The operator of a mask aligner sets the gap between wafer and mask, 20 to 50 µm, with one dial. We want it readable to 0.01 mm. It turns an M6 x 0.5 screw that drives a wedge of slope 0.32.

Distances count from the wafer's axis along the screw, with the wafer at its lowest. A fixed bush, Ø19, ends at 100. Out of it comes the screw's plain shaft, Ø4.96, which runs to 150 and ends in a cap. Raising the wafer takes the shaft 9.4 mm inward, and the dial goes with it. The thread's mouth should stay covered. Near the bush, a cylinder of Ø44 is free.

Turning takes up to about 0.05 N m. At the ends of the travel a small key stops the lift, and a forced dial must slip before that key suffers.

It is used with gloves and wiped with alcohol. 30 a year.

One turn lifts the wafer by 0.5 x 0.32 = 0.16 mm, so 16 ticks make each one 0.01 mm. On a Ø33 skirt they stand 6.5 mm apart, and a gap of 20 µm is two clear steps. The ticks are shallow grooves, plunged into the rim at its inner end, so wiping can't remove them. They need a fixed mark beside them, and the bush has none yet: until it gets one, the dial can't be read to 0.01 mm. The bush's designer is therefore asked for an engraved line from 70 to 95, 0.5 mm wide and 0.3 mm deep, its place marked with the bush screwed home; the skirt's inner end travels from 90 to 80.6 along it. The line lies 7 mm below the ticks, so an eye 25° to one side of it misreads by half a tick. The mask's slide hides the bush from above, and the operator looks in from the front, so the line goes 45° from the top, toward the operator.

The skirt is bored to Ø19.4 and 20.4 mm deep. It covers the last 10 mm of the bush from the start, and a further 9.4 mm of depth takes the dial's movement inward. The last 1 mm is clearance: without it, the bore's floor would meet the bush just as the key stops the lift, and with any error in length it would jam there first.

Outside the skirt follows a Ø24 grip, 30 mm long, bored to Ø5 for the shaft. A radial M4 hole takes a nylon-tipped set screw. It bears on the plain shaft with no flat, so the dial slips when forced. The wall of 9.5 mm hides an 8 mm screw.

6061 is light to spin and takes black anodising. The dial is turned, and its Ø24 grip is knurled at a pitch of 0.8 mm before anodising, since a smooth one gives gloves little hold. The model leaves the knurl out, so the drawing must call for it.

The model, in build123d:

```python
"""Z dial. One tick is 0.01 of lift."""

from build123d import *

def circle(count, radius, start=0):
    return [polar(radius, start + 360 * k / count) for k in range(count)]


WEDGE_SLOPE = 0.32
Z_TRAVEL = 3
WEDGE_TRAVEL = Z_TRAVEL / WEDGE_SLOPE
Z_BUSH = (30, 100)
Z_DIAL = (90, 120, 150)
Z_DIAL_SET = 135
Z_TICKS, TICK_D, TICK_L = circle(16, 16.75), 1, 4.8
ADD, CUT = Mode.ADD, Mode.SUBTRACT
ORIGIN = [Location()]
TURNS = {"+X": (0, 90, 0), "-X": (0, -90, 0), "+Y": (-90, 0, 0), "-Y": (90, 0, 0), "+Z": (0, 0, 0), "-Z": (180, 0, 0)}
FROM_BASE = (Align.CENTER, Align.CENTER, Align.MIN)


def on(side, level, spots=((0, 0),)):
    """Places on a face that looks to that side, their z pointing out; a spot gives the other two coordinates."""
    k = "XYZ".index(side[1])
    return [Location((*spot[:k], level, *spot[k:]), TURNS[side]) for spot in spots]


def boss(places, d, z0, z1, mode=ADD):
    with Locations(*[place * Pos(0, 0, z0) for place in places]):
        Cylinder(d / 2, z1 - z0, align=FROM_BASE, mode=mode)


def bore(d, z0, z1):
    boss(ORIGIN, d, z0, z1, CUT)


def drill(places, d, depth):
    boss(places, d, -depth, 0, CUT)


def spun(profile, mode=ADD):
    """Revolves an outline of (radius, z) about z."""
    with BuildSketch(Plane.XZ, mode=Mode.PRIVATE) as outline:
        Polygon(*profile, align=None)
    revolve(outline.sketch, Axis.Z, mode=mode)


def turned(start, *steps, edge=0.3):
    """A stepped shaft along z: each step is a diameter and the z where it ends. Outer corners are chamfered."""
    radii, profile, z = [0, *[d / 2 for d, _ in steps], 0], [(0, start)], start
    for before, radius, after, (_, end) in zip(radii, radii[1:], radii[2:], steps):
        profile += [(radius - edge, z), (radius, z + edge)] if radius - before > 1.5 * edge > 0 else [(radius, z)]
        profile += [(radius, end - edge), (radius - edge, end)] if radius - after > 1.5 * edge > 0 else [(radius, end)]
        z = end
    spun([*profile, (0, z)])


with BuildPart() as part:
    start, step, end = Z_DIAL
    turned(start, (33, step), (24, end), edge=1)  # the grip is knurled at a pitch of 0.8, which isn't modelled
    bore(19.4, start, Z_BUSH[1] + WEDGE_TRAVEL + 1)  # stays 1 clear of the bush at the top of the travel
    bore(5, start, end)
    drill(on("-X", -12, [(0, Z_DIAL_SET)]), 4, 12)
    drill(on("-Z", start, Z_TICKS), TICK_D, TICK_L)

result = part.part
```
